A robot's spring counterbalance swings between two pivots on its column. This is the outer one, of which 400 are needed a year.

Measured from the side face of the counterbalance, outward along the pivot's axis:
- a plain PTFE-lined bush, bore 30 mm, lies in the counterbalance from the face to 25 mm inside it;
- the column's ear stands from 2 to 27 mm outside, with a 70 H7 hole right through;
- an M10 thread crosses the ear radially at mid-thickness, for a screw with a 7 mm dog point.

The pivot must go in from outside with the counterbalance already in place, and come out again years later. The springs never slacken, so both times jacking screws in the counterbalance's rear plate must first take their pull off the pivot. It carries 16 kN, half the springs' greatest pull, while the counterbalance swings through about 30°. It should also limit side play. The surroundings are wet and dusty, and nobody will grease it.

An ungreased bush needs a hard, smooth journal, so the pivot is turned from C45 bar, and its journal is hardened and ground. The rest is blackened.

A journal of bare steel would rust in the wet, and the rust would wear away the bush's lining. So the journal is ground to 29.93 mm and hard-chromed 0.02 mm thick, which brings it to 29.97 mm, within f7.

The body is 69.94 mm across and fills the ear's hole, flush outside. It ends 0.2 mm from the counterbalance and so limits side play. The journal is 29.93 mm across before chroming, as the program draws it, and 24 mm long, 1 mm short of the bush's inner end. With 16 kN at its middle, the stress at the shoulder is 32 x 16,000 x 12.2 / (π x 29.93³) = 74 MPa. The bush sees 16,000 / (30 x 24) = 22 MPa.

The screw's dog point enters a 7.2 mm cross hole, 14.5 mm from the counterbalance's face. The pivot can then neither turn nor walk out. An M10 thread in the outer end takes a puller, to be used only once the jacking screws hold the springs.

The part in CadQuery (millimetres):

```python
"""Outer trunnion. z = 0 is the counterbalance's side face and +z points into the counterbalance, so what lies outside is negative."""

import math
import cadquery as cq

PLAY = 0.06
PITCH = {3: 0.5, 4: 0.7, 5: 0.8, 6: 1, 8: 1.25, 10: 1.5, 12: 1.75, 16: 2, 24: 3}
TAP_DRILL = {3: 2.5, 4: 3.3, 5: 4.2, 6: 5, 8: 6.8, 10: 8.5, 12: 10.2, 16: 14, 24: 21}
DOG_POINT = (7, 5)
EAR_Y, EAR_T = -465, 25
BALANCER_Y = -250
BAND_HALF = 188
PIN_D = 40
BUSH_L = 30

JOURNAL = (PIN_D - 10 - 0.07, BUSH_L - 6)  # as ground; hard chrome, 0.02 thick, brings it to f7

side = BALANCER_Y - BAND_HALF
start, shoulder, end = EAR_Y - side, -0.2, JOURNAL[1]
r, journal_r = (70 - PLAY) / 2, JOURNAL[0] / 2
edge = 1

outside = [
    (r - edge, start),
    (r, start + edge),
    (r, shoulder),
    (journal_r, shoulder),
    (journal_r, end - edge),
    (journal_r - edge, end),
]

piece = (
    cq.Workplane("XZ")
    .polyline([(0, start), *outside, (0, end)])
    .close()
    .revolve(360, (0, 0), (0, 1))
)

# puller thread
m, depth = 10, 16
piece = (
    piece.faces("<Z")
    .workplane(origin=(0, 0, start))
    .cboreHole(TAP_DRILL[m], m, depth, depth + 2 * PITCH[m])
)

# lock hole
# A screw's dog point stands in the cross hole, so that the pin neither turns nor walks
lean, d = math.radians(51), 70
out = cq.Vector(math.sin(lean), -math.cos(lean), 0)
mouth = out * (d / 2) + cq.Vector(0, 0, EAR_Y + EAR_T / 2 - side)
lock_hole = (
    cq.Workplane(cq.Plane(origin=mouth, xDir=(0, 0, 1), normal=out))
    .circle((DOG_POINT[0] + 0.2) / 2)
    .extrude(-(DOG_POINT[1] + 1))
)

result = piece.cut(lock_hole)
```
